This part closes the lower end of a gripper's 60 mm air cylinder and sits between the gripper's body and the robot's adapter. We need 500 a year.

Angles count from one jaw, anticlockwise as seen from the jaws, radii from the axis.

- Body: 80 mm across, with M4 threads on radius 34.8 at 0, 120 and 240° for low-head screws, whose heads are 7 mm across and 2.8 mm high. A 3 mm pin stands out 3 mm on radius 35 at 90°.
- The piston's lower stop, 26 mm across, must land 4 mm inside the body's end face. Below it stands a bolt head 10 mm across and 3.5 mm high.
- Adapter: a 40 mm centring boss up to 1.3 mm high, 4 mm dowels on radius 35 at 42 and 222°, and M5 screws that pass through on radius 35.3 at 60, 180 and 300°.
- Two 4 mm round switches lie lengthwise on radius 35.3 at 204 and 276° and run on through this part.
- Pressure 6.9 bar, which is 1,950 N over the bore. No leaks.

A turned 6061-T6 plate does all of this from two sides. The flange is 5.5 mm thick, and a 59.9 mm spigot rises 4 mm into the bore to form the piston's stop. A 57 x 1.5 O-ring sits in the spigot, in a groove that leaves it 1.2 mm, a squeeze of 20 %.

A pocket 14 mm across and 4.2 mm deep clears the bolt head by 0.7 mm. The adapter's boss enters a 1.5 mm recess from below. Between the two, 3.8 mm of metal is left. Even if that web took the full bending of a free 60 mm plate, it would see about 53 MPa.

The three M4 heads are sunk 3 mm so that the plate lies flat on the adapter. That leaves 2.5 mm under each head for 650 N. The pin hole has 0.03 mm of slip, and the switch grooves are milled straight through.

CAD program (build123d, mm):

```python
"""Base A. z = 0 is the adapter's face and +z points to the piston; the body's end face is at z = 5.5. Angle 0 is +x."""

import math
from collections import namedtuple
from build123d import *

PIPE = 9.728  # G1/8, ISO 228
PITCH = {2: 0.4, 2.5: 0.45, 3: 0.5, 4: 0.7, 5: 0.8, 6: 1, 8: 1.25, PIPE: 0.907}  # ISO 261 coarse, and the pipe thread
CORE = {2: 1.6, 2.5: 2.05, 3: 2.5, 4: 3.3, 5: 4.2, 6: 5, 8: 6.8, PIPE: 8.8}  # tap drills
GLAND = {1.5: (1.2, 2), 2: (1.72, 2.65), 2.5: (2.2, 3.15)}  # O-ring cord: groove depth from the mating face, width; 1.5 is static, the others slide
DRILL_POINT, JIG_POINT = 140, 118  # carbide drills on mill and lathe, steel ones in a jig
REAM_STOCK, REAM_RUNOUT = 0.2, 0.6
LEAD, BREAK = 0.5, 0.3  # lead-in chamfers, broken edges
RAMP = 0.9  # the length of a 30 degree lead-in for an O-ring
PISTON_PLAY = 0.15
SPIGOT_PLAY = 0.1
SLIP = 0.03
PRESS = 0.02  # a dowel's press hole is reamed this much under
JAWS = (0, 120, 240)
BAYS = (60, 180, 300)  # midway between the jaws
Hole = namedtuple("Hole", "kind d depth through mouth seat point", defaults=(False, 0, None, DRILL_POINT))
PORT_FACE = 1  # depth of a port's spot face
M5_PORT = Hole("tap", 5, PORT_FACE + 4.5, mouth=BREAK)
PASSAGE_D = 2  # for grease, and from a port to its chamber in the 60 mm bores
SENSOR_SLOT, KEYHOLE_D = 3.2, 4.2  # C-slot for 4 mm round cylinder switches: its mouth, and the round behind it
FINGER_PIN = (3, 12)  # ISO 8734
CLOCK_PIN = (3, 8)
WEDGE_PIN = (2.5, 6)
PIVOT_PIN = (5, 20)
CARRIER_PIN = (3, 20)
WEDGE_PIN_IN = 4
GLUE_GAP = 0.1  # round and over a magnet
PISTON_PIN_HOLE = Hole("ream", WEDGE_PIN[0] + SLIP, WEDGE_PIN[1] - WEDGE_PIN_IN + 0.3, mouth=BREAK)


class Band:
    """A split PTFE guide band under a piston's seal: it takes the side load, and the rim stays clear of the bore."""
    width, thick, gap = 2.4, 1.5, 2
    groove_w, groove_depth = 2.5, 1.55  # ISO 10766
    rim_t, rim_play, z, seal_z = 8.3, 0.4, 2.15, 5.8  # heights count from the rim's lower face


class Piston60:
    bore, rod, bolt, bolt_l = 60, 16, 6, 16
    height, boss, boss_d = 8, 1, 26  # the bosses are the end stops, and let the air under the faces
    face, seal_z = height - boss, height / 2
    socket, recess, recess_d = 1.5, 1.5, 12  # for the rod's end; for the bolt's sealing washer
    clear_d, pin_r = 6.6, 5.6
    magnet, magnet_r, magnets = (6, 4), 23.7, (-36, 36)  # 5 mT or more at the switch grooves
    seal, rod_seal = (55, 2.5), (16, 2)


class PistonC(Piston60):
    """For a gripper too low for a long rod bearing: the piston is the second guide; the rim stands round the upper stop."""
    boss, dish_d = 0.7, 27
    face, seal_z = boss + Band.rim_t, boss + Band.seal_z
    magnets = (-40, 40)


SLOPE = 38  # of the hooks to the axis
JAW_PER_LIFT = math.tan(math.radians(SLOPE))


class SmallHook:
    plate, reach = 6, 22.5  # reach: where the floor of the jaw's slot meets the wedge's underside
    tip_r = 20.7  # the blunt tip finds the slot of a jaw that stands 1 mm off its place
    arm, neck, slot, blend = 10, 5, 3, 16
    thread = 14


class Tee:
    neck, flange, flange_h, under_cut = 14, 24, 4, 24.4
    run_out = 1  # a round groove for the grinding wheel at the foot of the neck
    height, proud = 15.7, 0.8  # of the jaw; above the body
    flat, bevel = 10, 20  # the jaw's end: flat width, angle of the bevels beside it
    pin_pitch, pin_out = 19, 6.5
    pin_hole = Hole("ream", FINGER_PIN[0] - PRESS, FINGER_PIN[1] - pin_out, mouth=BREAK)
    screw_hole = Hole("tap", 5, 6.5, mouth=BREAK)


MASTER = 240  # the angle of the jaw midway between the two switches


class A:
    name, at, turn = "A", (26, -11), -16.3
    dia, height, base = 80, 63, 5.5
    taper_z, top_r, edge_r = 52, 38.5, 2
    waist_z, waist_w, waist_depth = 30, 1.6, 0.8
    cover_d, cover_t, cover_play, notch_play = 51.2, 2.5, 0.6, 0.3
    cover_screw_r, cover_screw_l, oil_r = 20.7, 8, 11.7
    cover_hole = Hole("drill", 3.4, cover_t, True, mouth=1.7)  # ISO 10642 M3
    cover_thread = Hole("tap", 3, 6.5, mouth=BREAK)
    oil_hole = Hole("drill", 2, cover_t, True)
    relief_at, relief_r, relief_z = 42.7, 12, 32.5
    mount_r, mount_d = 35.3, 5.5  # for M5
    sensor_r, sensor_y, sensors = 35.3, (0,), (MASTER - 36, MASTER + 36)
    ports, spot_d = ((-45, 11.5), (-15, 23.2)), 10.5  # opens, closes
    port, air_d = M5_PORT, PASSAGE_D
    purge_at, purge = (-23.5, 44.5), Hole("tap", 3, 5.5, seat=(5, 0.5))
    bracket_at, bracket = (MASTER, 28), Hole("tap", 2.5, 4)
    index_at, index_z = MASTER - 10.7, (32, 47)
    jaw_in, jaw_out, pin_x = 13, 39.6, 16.5
    stroke, drawn = 6.6, 0
    piston, hook, clocked = Piston60, SmallHook, MASTER
    bore, floor, seal = piston.bore, 9.5, (57, 1.5)
    lift = stroke / JAW_PER_LIFT  # the piston's stroke
    roof = floor + piston.height + lift
    sole = height + Tee.proud - Tee.height
    wedge_z, nose, nose_top = 45.7, 7.5, 60.2
    channel = 15  # the wedge's way into the jaw; beside it the flanges run on to the nose
    well_d, well_z = 26, 42.5
    pocket_w, pocket_r, pocket_corner = 12, 22, 3.5  # room for the wedge's arms under the guides
    bolt_room = (14, 3.5 + 0.7)
    pilot = (40, 1.5)
    screw_r, screw, screw_l = 34.8, 4, 10
    screw_hole = Hole("drill", 4.5, base, True, seat=(7.5, 3))
    screw_thread = Hole("tap", 4, 9, mouth=BREAK)
    dowel_r, dowel_d, dowels, clock_at = 35, 4, (42, 222), 90
    grip, payload, seconds = 1219, 7.8, 0.05  # newtons at all three jaws, kg, one stroke


class B:
    name, at, turn = "B", (-78, 230), 13.7
    dia, height, base = 108, 71.5, 7
    taper_z, top_r, edge_r = 62, 53, 1.5
    ring_d, ring_t, passage = 53, 4.5, 26
    ring_screw_r, ring_screw_l = 22, 25
    ring_hole = Hole("drill", 3.4, ring_t, True, seat=(6, 3.1))
    relief_at, relief_r, relief_z = 67.4, 28, 41
    mount_r, mount_d = 48, 6.6  # for M6
    sensors = ()
    ports, spot_d = ((MASTER - 45, 13.2), (MASTER - 15, 31.3)), 11
    port, air_d = M5_PORT, 2.5  # the passages are as wide as a fitting's bore
    bracket_x, bracket_y, bracket = (27.7, 34.8, 41.9), 19.8, Hole("tap", 2, 4)
    index_at, index_z = MASTER - 6.3, (40.5, 55.5)
    jaw_in, jaw_out, pin_x = 26.8, 54.3, 30.2
    stroke, drawn = 8, 0
    bore, floor, roof, seal = 80, 12, 32.3, (77, 1.5)
    sole = height + Tee.proud - Tee.height
    nose, nose_top = 15, 66.7
    step_z, cavity_d, cavity_z, well_d = 38, 76, 51.5, 38.6
    window_w, window_x = 8, 41.5
    tube_d, tube_z, tube_top, tube_seal, tube_seal_z = 28, 3, 69.5, (28, 1.5), 8
    pivot_x, pivot_z, in_arm, up_arm = 32.3, 47, 15, 12
    lever_t, boss_r, lever_play, waist_r, crotch_r = 7, 5.2, 0.15, 2, 5.5
    in_ball, in_tip, in_waist = 3, 1.2, 2.3  # radius, flat beyond the centre, half width behind it
    up_ball, up_tip, up_waist = 3.5, 2.2, 2.3
    pocket_w, pocket_depth, pocket_corner = 10.6, 5.6, 1.6
    swing = math.degrees(math.asin(stroke / 2 / up_arm))
    lift = stroke * in_arm / up_arm  # the piston's stroke
    piston_h = roof - floor - lift
    hub_d, rim_z, sleeve_d, groove_d, land = 44, 1, 38, 31.2, 4.5
    groove_z = pivot_z - lift / 2 - floor
    tube_room = 0.2  # sleeve and band guide the piston; only its seal touches the thin tube
    piston_seal, sleeve_seal, inner_seal, inner_seal_z = (75, 2.5), (38, 2), (28, 2), 5
    flange_top, core_d, fork_z = step_z - 0.2, 53, 38.4
    lug_w, lug_back = PIVOT_PIN[1], 3.5  # the pivot pin stops on the lug's back
    carrier_thread, pivot_hole = Hole("tap", 3, 9, mouth=BREAK), Hole("ream", PIVOT_PIN[0] - PRESS, lug_w, mouth=BREAK, point=JIG_POINT)
    punch_hole = Hole("drill", 3, lug_w + lug_back, True, point=JIG_POINT)  # through it the pivot pin is driven out, to renew the sleeve's seal
    pin_r, pin_at = (core_d + sleeve_d) / 4, 45  # the carrier's pin finds the body before the levers reach their windows
    pin_hole = Hole("ream", CARRIER_PIN[0] + SLIP, height - ring_t - cavity_z, True, LEAD)
    screw_r, screw, screw_l = 47, 5, 12
    screw_hole = Hole("drill", 5.5, base, True, seat=(9.5, 3.7))
    screw_thread = Hole("tap", 5, 10.5, mouth=BREAK)
    dowel_r, dowel_d, dowels, clock_at = 47, 5, (90, 270), 30
    grip, payload, seconds = 2200, 12, 0.08


def polar(r, angle):
    return r * math.cos(math.radians(angle)), r * math.sin(math.radians(angle))


def ring_of(r, angles):
    return [polar(r, a) for a in angles]


def outline(points, plane=Plane.XY):
    """A polygon; a third number on a corner rounds it."""
    with BuildSketch(plane) as sketch:
        Polygon(*[p[:2] for p in points], align=None)
        for p in points:
            if len(p) == 3:
                fillet(sketch.vertices().sort_by_distance((p[0], p[1], 0))[0], p[2])
    return sketch.sketch


def section(points):
    """Half section (r, z) of a turned piece."""
    return outline(points, Plane.XZ)


def groove(root_r, open_r, z, width, ramps=(0, 0)):
    """ramps: how deep a lead-in cuts the lower and the upper edge, where an O-ring has to pass them."""
    points = []
    for side, ramp in zip((-1, 1), ramps):
        edge = z + side * width / 2
        mouth = [(open_r + math.copysign(ramp, root_r - open_r), edge)] if ramp else []
        points += [(root_r, edge), *mouth, (open_r, edge + side * ramp * RAMP / LEAD)][::-side]
    return section(points)


def outer_gland(bore, ring, z):
    """Root radius, mouth radius, middle and width of an O-ring groove on a piston or spigot."""
    depth, width = GLAND[ring[1]]
    return bore / 2 - depth, bore / 2, z, width


def pilot_drill(hole):
    """Diameter and full-diameter depth of the drill that goes first."""
    if hole.kind == "tap":
        return CORE[hole.d], hole.depth + (0 if hole.through else 3 * PITCH[hole.d])
    if hole.kind == "ream":
        return round(hole.d - REAM_STOCK, 1), hole.depth + (0 if hole.through else REAM_RUNOUT)
    return hole.d, hole.depth


def point_of(d, angle=DRILL_POINT):
    return d / 2 / math.tan(math.radians(angle / 2))


def cutter(hole):
    """The room that a hole takes, from just above z = 0 downward."""
    r, (d, depth) = hole.d / 2, pilot_drill(hole)
    z = -hole.seat[1] if hole.seat else 0
    rim = hole.seat[0] / 2 if hole.seat else r + hole.mouth
    points = [(0, BREAK), (rim, BREAK)] + ([(rim, z)] if hole.seat else [])
    points += [(r + hole.mouth, z), (r, z - hole.mouth)] if hole.mouth else [(r, z)] if hole.seat else []
    points += [(r, -hole.depth)]
    if depth > hole.depth:
        points += [(d / 2, -hole.depth), (d / 2, -depth)]
    points += [(0, -depth - (0 if hole.through or hole.kind == "flat" else point_of(d, hole.point)))]
    with BuildPart() as room:
        revolve(section(points), Axis.Z)
    return room.part


def holes(hole, points, z, from_below=False):
    """A pattern of upright holes that start at height z."""
    tool = cutter(hole)
    return [Pos(x, y, z) * Rot(X=180 * from_below) * tool for x, y in points]


def keyholes(g):
    with BuildSketch() as sketch:
        with Locations(*[Rot(Z=a) * Pos(g.sensor_r, y) for a in g.sensors for y in g.sensor_y]):
            Circle(KEYHOLE_D / 2)
            Rectangle(g.dia / 2, SENSOR_SLOT, align=(Align.MIN, Align.CENTER))
    return sketch.sketch


UP = (0, 0, 1)


def base_outside(g):
    r, spigot = g.dia / 2, (g.bore - SPIGOT_PLAY) / 2
    return [(r - LEAD, 0), (r, LEAD), (r, g.base), (spigot, g.base), (spigot, g.floor - BREAK), (spigot - BREAK, g.floor)]


def bolt_room(g):
    r, depth = g.bolt_room[0] / 2, g.bolt_room[1]
    return [(r, g.floor), (r, g.floor - depth), (0, g.floor - depth)]


def pilot_recess(g):
    """Centres the gripper on the robot's adapter."""
    r, depth = g.pilot[0] / 2, g.pilot[1]
    return [(0, depth), (r, depth), (r, BREAK), (r + BREAK, 0)]


def base_gland(g):
    return outer_gland(g.bore, g.seal, g.floor - (2.3 if g is B else 2))


def base_pattern(g):
    return [(Hole("drill", g.mount_d, g.base, True), ring_of(g.mount_r, BAYS)), (g.screw_hole, ring_of(g.screw_r, JAWS)),
            (Hole("ream", g.dowel_d, g.base, True, BREAK), ring_of(g.dowel_r, g.dowels)),
            (Hole("ream", CLOCK_PIN[0] + SLIP, g.base, True), [polar(g.dowel_r, g.clock_at)])]


def base_plate(g, inside):
    with BuildPart() as base:
        revolve(section(base_outside(g) + inside), Axis.Z)
        revolve(groove(*base_gland(g)), Axis.Z, mode=Mode.SUBTRACT)
        for hole, points in base_pattern(g):
            add(holes(hole, points, 0, True), mode=Mode.SUBTRACT)
    return base.part


def banded_rim(bore, z):
    r, top = (bore - Band.rim_play) / 2, z + Band.rim_t
    return [(r - BREAK, z), (r, z + BREAK), (r, top - BREAK), (r - BREAK, top)]


def band_groove(bore, rim_z):
    return bore / 2 - Band.groove_depth, bore / 2, rim_z + Band.z, Band.groove_w


def piston_outside(p):
    r, boss = (p.bore - PISTON_PLAY) / 2, p.boss_d / 2
    plain = [(r - LEAD, p.boss), (r, p.boss + LEAD), (r, p.face - LEAD), (r - LEAD, p.face), (boss, p.face), (boss, p.height)]
    return [(boss, 0), (boss, p.boss)] + (banded_rim(p.bore, p.boss) if p is PistonC else plain)


def piston_bore(p):
    r, z = p.rod / 2, p.height - p.socket
    dish = [(p.dish_d / 2, p.face), (p.dish_d / 2, p.height)] if p is PistonC else []
    seat = [(p.recess_d / 2, p.recess), (p.recess_d / 2, 0)] if p.recess else []
    return dish + [(r + BREAK, p.height), (r, p.height - BREAK), (r, z), (p.clear_d / 2, z), (p.clear_d / 2, p.recess)] + seat


def piston_grooves(p):
    return [outer_gland(p.bore, p.seal, p.seal_z)] + ([band_groove(p.bore, p.boss)] if p is PistonC else [])


def magnet_hole(p):
    return Hole("flat", p.magnet[0] + GLUE_GAP, p.magnet[1] + GLUE_GAP)


def piston_pattern(p):
    return [(p.face, magnet_hole(p), ring_of(p.magnet_r, p.magnets)), (p.height - p.socket, PISTON_PIN_HOLE, [(p.pin_r, 0)])]


def piston(p):
    with BuildPart() as disc:
        revolve(section(piston_outside(p) + piston_bore(p)), Axis.Z)
        for sizes in piston_grooves(p):
            revolve(groove(*sizes), Axis.Z, mode=Mode.SUBTRACT)
        for z, hole, points in piston_pattern(p):
            add(holes(hole, points, z), mode=Mode.SUBTRACT)
    return disc.part


with BuildPart() as base:
    add(base_plate(A, bolt_room(A) + pilot_recess(A)))
    extrude(keyholes(A), A.base, UP, mode=Mode.SUBTRACT)

result = base.part
```
